A pool robot stands and drives on two endless tracks, each run over two wheels with fixed axles. There is no tensioner.

Datum: midway between the axles, at the wheels' inner faces; x outward, in mm.
- Axles 292.1 apart, and 68 above the pool floor.
- Wheel radius 62, with 48 even grooves, at least 4.2 wide and 1.8 deep, from x 14.5 to 51.
- A lip of radius 62 closes the grooves from x 51 to 55, the wheel's outer face.
- A fixed guard of radius 64.5 ends at x 11.5.
- Pull: 45 N in steady driving, 120 N at stall. It should stay taut in steady driving.
- It must not creep sideways off the wheels.
- Runs at 0.2 m/s on wet tile and liner, in chlorinated water and sun.
- 80,000 a year.

Fixed axles mean that the loop itself must supply the tension. TPU stretches and grips, and it can be injection moulded as one closed loop without a joint. It is a polyether grade, since polyester TPU breaks down in water, of 90 Shore A, on which the tension depends. The loop is made 6 mm shorter than its 985 mm path. That 0.6 % should give about 25 N in each run, so two runs cover the 45 N pull; this is to be tested.

The band is 42 × 3.5 mm. It bends about its middle, so the teeth are spaced there: 118 of them, which stretch to the wheels' pitch. About 24 engage on each wheel, or 5 N a tooth at stall. They are 1.7 mm high, to stay off the groove's floor, and end 0.5 mm short of the lip. The lip stops the track from creeping outward, and the guard, 1.5 mm from its inner edge, stops it the other way.

Fifty cross ribs, 2.5 mm high and tapered from 5.6 to 2.6 mm, bring the axle to 68 mm.

The part in FreeCAD (millimetres):

```python
"""Track. z points outward from its inner edge, which lies at x 13 of the brief's datum; x runs along the track and y up. Drawn as it is moulded, so each end lies a little way into its wheel. Stretched on, its teeth have the wheels' pitch."""

import math
import FreeCAD as App
import Part
from FreeCAD import Vector

WHEEL_R = 62
TRACK_IN, TRACK_OUT = 149, 191
TRACK_BAND, TREAD_HEIGHT, TREADS = 3.5, 2.5, 50
WHEEL_GROOVES, RUN_TEETH, TOOTH_HEIGHT = 48, 35, 1.7  # the track's inner teeth, on a wheel and on a straight run
PITCH_R = WHEEL_R + TRACK_BAND / 2  # the band bends about its middle, so its teeth are spaced there
TOOTH_PITCH = 2 * math.pi * PITCH_R / WHEEL_GROOVES
WHEEL_Y = RUN_TEETH * TOOTH_PITCH / 2
TRACK_STRETCH = 6  # the moulded loop is so much shorter than its path: about 25 N in each run, which keeps it taut up to the motor's rated pull
TRACK_Y = WHEEL_Y - TRACK_STRETCH / 4
WHEEL_LIP = 4


def slot(r, height):
    """A solid slot along x, its round ends of radius r centred TRACK_Y either way."""
    a, b = Vector(-TRACK_Y, -r, 0), Vector(TRACK_Y, -r, 0)
    c, d = Vector(TRACK_Y, r, 0), Vector(-TRACK_Y, r, 0)
    wire = Part.Wire([
        Part.LineSegment(a, b).toShape(),
        Part.Arc(b, Vector(TRACK_Y + r, 0, 0), c).toShape(),
        Part.LineSegment(c, d).toShape(),
        Part.Arc(d, Vector(-TRACK_Y - r, 0, 0), a).toShape(),
    ])
    return Part.Face(wire).extrude(Vector(0, 0, height))


def tread_outline(w, length, h):
    """A tread's rectangular outline at height h above the track's inside, midway across the track."""
    z0, z1 = (width - length) / 2, (width + length) / 2
    return Part.makePolygon([Vector(-w / 2, h, z0), Vector(-w / 2, h, z1), Vector(w / 2, h, z1), Vector(w / 2, h, z0), Vector(-w / 2, h, z0)])


def on_track(share):
    """A place on the track's inside, a share of the loop on from its rear tip, as measured along the band's middle; y points out of the loop."""
    run, bend = 2 * TRACK_Y, math.pi * PITCH_R
    lower, distance = divmod(2 * (run + bend) * share - bend / 2, run + bend)
    turn = App.Rotation(Vector(0, 0, 1), -math.degrees(max(distance - run, 0) / PITCH_R))
    place = App.Placement(Vector(min(distance, run) - TRACK_Y, 0, 0), turn) * App.Placement(Vector(0, WHEEL_R, 0), App.Rotation())
    return App.Placement(Vector(0, 0, 0), App.Rotation(Vector(0, 0, 1), 180 * lower)) * place


width, teeth = TRACK_OUT - TRACK_IN, WHEEL_GROOVES + 2 * RUN_TEETH
tread = Part.makeLoft([tread_outline(w, length, h) for w, length, h in ((6, width - 0.6, TRACK_BAND - 0.3), (2.6, width - 7, TRACK_BAND + TREAD_HEIGHT))], True, True)
tooth = Part.Face(Part.makePolygon([
    Vector(-1.8, 0.5, 0),
    Vector(-1.1, -TOOTH_HEIGHT, 0),
    Vector(1.1, -TOOTH_HEIGHT, 0),
    Vector(1.8, 0.5, 0),
    Vector(-1.8, 0.5, 0),
])).extrude(Vector(0, 0, width - WHEEL_LIP - 0.5))

track = slot(WHEEL_R + TRACK_BAND, width).cut(slot(WHEEL_R, width))
track = track.multiFuse([tooth.transformed(on_track(k / teeth).toMatrix()) for k in range(teeth)]).removeSplitter()
track = track.multiFuse([tread.transformed(on_track(k / TREADS).toMatrix()) for k in range(TREADS)])

result = track
Part.show(result)
```
